The head of a small tilting machine table swings through 90° on two pins, one in each ear of its base. Measured from an ear's inner face, the ear is 14.5 mm thick with a 10 mm reamed bore, and a flat-ended M5 set screw in the ear bears on the pin 7 mm in. The head, 101 mm wide, all but touches both ears and has a 10 mm bore right through, shared by the two pins. Each pin is pushed in from outside once the head is in place, and must end below the ear's outer face. With the tilt clamped and a full cut on the work, one pin takes up to 2 kN across its axis. Oil, coolant and chips are about, and 2,000 pins are needed a year.

Two kilonewtons is a light load for a pin that fills a 10 mm bore: 2,000 N / 78 mm² is 26 MPa in shear. C45 is strong enough, and it can be hardened against wear from the swinging head.

The pin is turned, hardened and ground to 9.96 mm. The 0.04 mm of play lets it slide in by hand through both bores. It is 28 mm long. Sunk 3 mm below the ear's outer face, it has 11.5 mm in the ear and 16.5 mm in the head, where the pressure is 2,000 / (10 × 16.5) = 12 MPa. The set screw then bears well inside the pin's length, 4.5 mm from its outer end.

The screw holds it by pressure alone, so the pin needs no flat, groove or head and can go in either way round. Chamfers of 0.5 mm at both ends lead it from the ear's bore into the head's.

The model, in CadQuery:

```python
"""Pivot pin."""

import cadquery as cq

PLAY = 0.04
EDGE = 0.5  # broken edges
PIVOT_D = 10
PIN_L = 28

d = PIVOT_D - PLAY
length = PIN_L
edge = EDGE

result = cq.Workplane("XY").circle(d / 2).extrude(length).faces("<Z or >Z").edges().chamfer(edge)
```
